An electrician opens this cover to reach the wiring of a wall-hung case that may stand in the rain. The case's front is 280 mm wide and 1.5 mm thick. Taking the middle of its lower edge as datum, the opening is 196 mm wide and runs from that edge to 130 mm up, and a 7 mm hole, centred 135 mm up, must be covered too. Round reliefs in the opening's upper corners, 5 mm across, reach 1.5 mm past its sides and 0.5 mm above its top. Two 1/4-20 threads lie 30 mm up and 126 mm to either side; they are the only ones available. The cover may come off in any direction when it is released. Make 2,000 a year.

Both threads are near the lower edge, so the top has to hold itself. I let a tongue tuck up behind the front above the opening. Rain running down the front then lands on the cover's outside.

The cover is laser-cut from 1.5 mm galvanised sheet. Its flat face, 123 × 270 mm, rests on 37 mm of front at each side and has two 7.1 mm screw holes. Two opposite bends of 30° step the tongue inward by 3.8 mm: two sheet thicknesses and 0.8 mm of play. The tongue ends 143 mm up, so it backs the small hole and comes free after 13 mm of slide. Its corners are cut off by 4 mm to find the opening.

At 191 mm the tongue passes between the opening's sides with 2.5 mm to spare at each. Those small gaps, which widen to 4 mm at the corner reliefs, stay open above the flat face, which is the weak point in driving rain.

CAD program (OpenSCAD, mm):

```openscad
// Wiring cover, drawn lying flat. The origin is the middle of the front's lower edge, on its outer face;
// on the wall, +x is up and +z points out of the case.

$fn = 96;

SHEET = 1.5;
COVER_L = 123;
COVER_W = 270;
TONGUE_W = 191;
TONGUE_L = 20;
TONGUE_LEAD = 4;
TONGUE_PLAY = 0.8;
JOGGLE_ANGLE = 30;  // as steep as the brake's die allows
JOGGLE_R = 1.5;
JOGGLE_DROP = 2 * SHEET + TONGUE_PLAY;
CLEAR_D = 7.1;
COVER_SCREW_X = 30;
COVER_SCREW_Y = 126;
SIDES = [-1, 1];
eps = 0.01;

function arc(centre, r, from, to, steps = 8) =
    [for (i = [0 : steps])
        let (a = from + (to - from) * i / steps)
        centre + r * [cos(a), sin(a)]];

module cover_face() {
    difference() {
        translate([0, -COVER_W / 2]) square([COVER_L, COVER_W]);
        for (side = SIDES)
            translate([COVER_SCREW_X, side * COVER_SCREW_Y]) circle(d = CLEAR_D);
    }
}

// Section of the joggled sheet, from the middle of the cover to the tongue's tip.
module joggle() {
    low = -JOGGLE_DROP;  // underside of the tongue
    outer_r = JOGGLE_R + SHEET;
    bend_run = (JOGGLE_R + SHEET / 2) * tan(JOGGLE_ANGLE / 2);
    upper_bend = [COVER_L, SHEET - outer_r];
    lower_bend = [COVER_L + 2 * bend_run + JOGGLE_DROP / tan(JOGGLE_ANGLE), low + outer_r];

    polygon(concat(
        [[COVER_L / 2, SHEET]],
        arc(upper_bend, outer_r, 90, 90 - JOGGLE_ANGLE),
        arc(lower_bend, JOGGLE_R, 270 - JOGGLE_ANGLE, 270),
        [[COVER_L + TONGUE_L, low + SHEET], [COVER_L + TONGUE_L, low]],
        arc(lower_bend, outer_r, 270, 270 - JOGGLE_ANGLE),
        arc(upper_bend, JOGGLE_R, 90 - JOGGLE_ANGLE, 90),
        [[COVER_L / 2, 0]]
    ));
}

module tongue() {
    difference() {
        rotate([90, 0, 0])
            linear_extrude(TONGUE_W, center = true) joggle();
        // lead-in chamfers at the tip's corners
        for (side = SIDES)
            translate([COVER_L + TONGUE_L, side * TONGUE_W / 2, -JOGGLE_DROP - eps])
                cylinder(r = TONGUE_LEAD, h = SHEET + 2 * eps, $fn = 4);
    }
}

union() {
    linear_extrude(SHEET) cover_face();
    tongue();
}
```
